The third gear of a servo's train is made of two pieces, a pinion and this wheel, which brings the torque in. Heights run from the pinion's shoulder, on which the wheel sits; the gear floats 0.05 mm either way.
- Seat: plain round stub, ground, 4.518 mm across and 1.8 mm long.
- Driven by: 12 teeth, module 0.4, 20°, shift +0.35, axis 8.4 mm away, from -0.35 to +2.45.
- Torque: 0.5 N m at stall, in both directions, with as little backlash as can be made.
- Above: a fixed end stop, 3.6 mm across, comes down to +1.85 and bears on the stub. The roof is at +2.75.
- Below: another gear's face, at least 0.2 mm under the shoulder.
- Greased, -20 to +60 °C, 2,000 a year.

At 8.4 mm the mating gear needs 30 teeth, shifted inward by 0.35 to keep the standard centre distance. The tooth load is 0.5 / 0.006 = 83 N. On 2.45 mm of shared face that is nearly 300 MPa at the root, so the wheel is 16MnCr5, turned, hobbed and case-hardened.

The teeth want all the height there is, 2.5 mm, but the end stop reaches down to 1.85 mm. A dish in the upper face, 9 mm across and 0.7 mm deep, lets the stop in. Its floor is flush with the stub's end, and 0.86 mm of rim remains under the teeth.

The bore is ground to 4.5 mm after hardening, which makes it 0.018 mm tight on the stub. Friction carries the torque, so no key weakens the web. The teeth are thinned by only 0.01 mm to keep backlash low.

The model, in CadQuery:

```python
"""Third wheel."""

import math
import cadquery as cq


class Gear:
    def __init__(self, module, teeth, shift, face, thinned):
        self.module, self.teeth, self.shift = module, teeth, shift
        self.face, self.thinned = face, thinned


PRESSURE_ANGLE = 20
WHEEL_3 = Gear(0.4, 30, -0.35, 2.5, 0.01)
STUB_3_D = 4.5
DISH_D, DISH_DEPTH = 9, 0.7  # recess in the third wheel


def polar(r, angle):
    return r * math.cos(angle), r * math.sin(angle)


def tip_d(gear):
    return gear.module * (gear.teeth + 2 + 2 * gear.shift)


def root_d(gear):
    return gear.module * (gear.teeth - 2.5 + 2 * gear.shift)


def toothed(gear, angle=PRESSURE_ANGLE):
    """Involute teeth with round roots; the first tooth points along +x."""
    alpha, pitch = math.radians(angle), gear.module * gear.teeth / 2
    base, root = pitch * math.cos(alpha), root_d(gear) / 2
    foot, top = max(base, root + gear.module / 4), tip_d(gear) / 2
    thick = gear.module * (math.pi / 2 + 2 * gear.shift * math.tan(alpha)) - gear.thinned
    involute = lambda a: math.tan(a) - a
    flank = [(r, thick / (2 * pitch) + involute(alpha) - involute(math.acos(base / r))) for r in (foot, (foot + top) / 2, top)]
    step = 2 * math.pi / gear.teeth
    outline = cq.Workplane("XY").moveTo(*polar(foot, -flank[0][1]))
    for middle in (k * step for k in range(gear.teeth)):
        rising, falling = [[polar(r, middle + side * half) for r, half in flank] for side in (-1, 1)]
        outline = (
            outline.threePointArc(rising[1], rising[2])
            .threePointArc(polar(top, middle), falling[2])
            .threePointArc(falling[1], falling[0])
            .threePointArc(polar(root, middle + step / 2), polar(foot, middle + step - flank[0][1]))
        )
    return outline.close()


result = (
    toothed(WHEEL_3)
    .extrude(WHEEL_3.face)
    .faces(">Z")
    .workplane(origin=(0, 0, 0))
    .cboreHole(STUB_3_D, DISH_D, DISH_DEPTH)
)
```
